The bowl is the lower pressure shell of a throwaway photoresist filter, and the capsule stands on it on a bench. Measured down from its top face, it joins for good to an HDPE head with a flat ring 66.4 mm inside and 75.2 mm outside. A filter element hangs on the same axis: 61 mm across down to 81 mm, its lower edge rounded to a 2.4 mm radius, with centring lugs 62.4 mm across between 76.5 and 78.5 mm, and a feed tube of 8 mm bore that ends at 90.5 mm. Resist leaves the tube, turns on the floor and rises round the element, so it needs at least 50 mm² under the tube and 0.8 mm round the element. Inside pressure is 0.39 MPa at 25 °C; surroundings are 5 to 40 °C, with PGMEA and ethyl lactate. The bowl may be 110 mm high and 85 mm across. We need 30,000 a year.

Pressure, solvents and a permanent joint to HDPE point to natural HDPE, injection moulded at this volume.

- **Wall:** 2.9 to 3.5 mm. Hoop stress is highest under the collar: 0.39 x 32.7/2.9 = 4.4 MPa.
- **Floor:** a flat 3.5 mm floor would see 0.75 x 0.39 x 31.4²/3.5² = 24 MPa. A dome of R55 sees 3.1 MPa, and an R10 knuckle joins it to the wall. It lies 2.7 mm below the tube on the axis, which gives about 64 mm² at the bore's edge.
- **Bore:** drafted about 1°. It leaves 0.3 mm at the lugs, enough to centre the element, and 1 mm round its lower end.
- **Top:** the weld land is 4.4 mm wide. The bore flares 0.4 mm over the last 6 mm, which gives the inner weld bead an open space instead of a crevice.
- **Foot:** a ring surrounds the dome. The gate's pip ends 0.3 mm above the bench and needs no trimming.

CAD program (FreeCAD, mm):

```python
"""Bowl. It stands on z = 0 and opens upward; its top face, the brief's datum, is at z = 97.5."""

import math
import FreeCAD as App
import Part
from FreeCAD import Vector

DRAFT, DEEP_DRAFT = 1, 0.6
SLOPE, DEEP_SLOPE = math.tan(math.radians(DRAFT)), math.tan(math.radians(DEEP_DRAFT))
FOOT_R, FOOT_T, FOOT_FILLET = 34.7, 2.3, 1.5
COLLAR_R, COLLAR_Z, COLLAR_RAMP = 36.2, 87, 1.5
JOINT_Z, BEAD_R, BEAD_H = 97.5, 37.6, 2
BORE_R, WELD_R, TRAP_H = 32.8, 33.2, 6  # the bore flares into an open trap for the inner weld bead
DISH_Z, FLOOR, CROWN_R, KNUCKLE_R = 0.8, 3.5, 55, 10  # dished end inside a standing ring
GATE_R, GATE_Z = 1, 0.3  # the pip that the hot-tip gate leaves stays clear of the bench
END_T = 2.5
PACK_L = 76
PACK_Z = JOINT_Z - END_T - PACK_L


def at(r, z):
    """Point of the section."""
    return Vector(r, 0, z)


def arc(start, end, centre):
    """Shorter arc about centre."""
    middle = (start - centre) + (end - centre)
    middle.normalize()
    return Part.Arc(start, centre + middle * (start - centre).Length, end).toShape()


def round_corner(before, corner, after, radius):
    """Start, end and centre of the fillet between two lines."""
    u, v = (before - corner).normalize(), (after - corner).normalize()
    half = u.getAngle(v) / 2
    length = radius / math.tan(half)
    centre = corner + (u + v).normalize() * (radius / math.sin(half))
    return corner + u * length, corner + v * length, centre


def round_dish(low, high, dish_centre, dish_r, radius, reach):
    """Ends on the wall and on the dish, and centre, of a fillet on the wall's axis side.

    reach is the distance from the dish's centre to the fillet's centre.
    """
    u = (high - low).normalize()
    inward = Vector(-u.z, 0, u.x)
    q = low + inward * radius - dish_centre
    along = q.dot(u)
    t = -along - math.sqrt(along ** 2 - q.dot(q) + reach ** 2)
    on_wall = low + u * t
    centre = on_wall + inward * radius
    on_dish = dish_centre + (centre - dish_centre).normalize() * dish_r
    return on_wall, on_dish, centre


bore, centre_z = FOOT_R - FOOT_T, DISH_Z + FLOOR + CROWN_R
wall_r = BORE_R - (JOINT_Z - PACK_Z) * SLOPE
knuckle = at(wall_r, centre_z - math.sqrt(CROWN_R ** 2 - wall_r ** 2))
root = at(bore, centre_z - math.sqrt((CROWN_R + FLOOR) ** 2 - bore ** 2))
bead = at(BEAD_R - 0.1, JOINT_Z - BEAD_H / 2)

# the underside of the dish leaves the gate pip level and runs to the root
rise = root.z - DISH_Z
under_r = ((bore - GATE_R) ** 2 + rise ** 2) / (2 * rise)
under_centre = at(GATE_R, DISH_Z + under_r)
crown_centre = at(0, centre_z)

ring_foot = at(bore + 0.2, 0)
collar_foot = at(FOOT_R + COLLAR_Z * DEEP_SLOPE, COLLAR_Z)
collar_top = at(COLLAR_R + 0.2, JOINT_Z - BEAD_H - 0.5)
rim = at(BEAD_R, JOINT_Z)
trap = at(BORE_R, JOINT_Z - TRAP_H)
floor_mid, gate_top = at(0, DISH_Z + FLOOR), at(GATE_R, DISH_Z)

foot_1, foot_2, foot_c = round_corner(ring_foot, at(FOOT_R, 0), collar_foot, FOOT_FILLET)
bead_1, bead_2, bead_c = round_corner(collar_top, bead, rim, 1)
knuckle_1, knuckle_2, knuckle_c = round_dish(knuckle, trap, crown_centre, CROWN_R,
                                             KNUCKLE_R, CROWN_R - KNUCKLE_R)
root_1, root_2, root_c = round_dish(ring_foot, root, under_centre, under_r, 0.8, under_r + 0.8)

edges = Part.makePolygon([root_1, ring_foot, foot_1]).Edges
edges.append(arc(foot_1, foot_2, foot_c))
edges += Part.makePolygon([foot_2, collar_foot, at(COLLAR_R, COLLAR_Z + COLLAR_RAMP),
                           collar_top, bead_1]).Edges
edges.append(arc(bead_1, bead_2, bead_c))
edges += Part.makePolygon([bead_2, rim, at(WELD_R, JOINT_Z), trap, knuckle_1]).Edges
edges.append(arc(knuckle_1, knuckle_2, knuckle_c))
edges.append(arc(knuckle_2, floor_mid, crown_centre))
edges += Part.makePolygon([floor_mid, at(0, GATE_Z), at(GATE_R, GATE_Z), gate_top]).Edges
edges.append(arc(gate_top, root_2, under_centre))
edges.append(arc(root_2, root_1, root_c))

section = Part.Face(Part.Wire(edges))
bowl = section.revolve(Vector(0, 0, 0), Vector(0, 0, 1), 360)

result = bowl
Part.show(result)
```
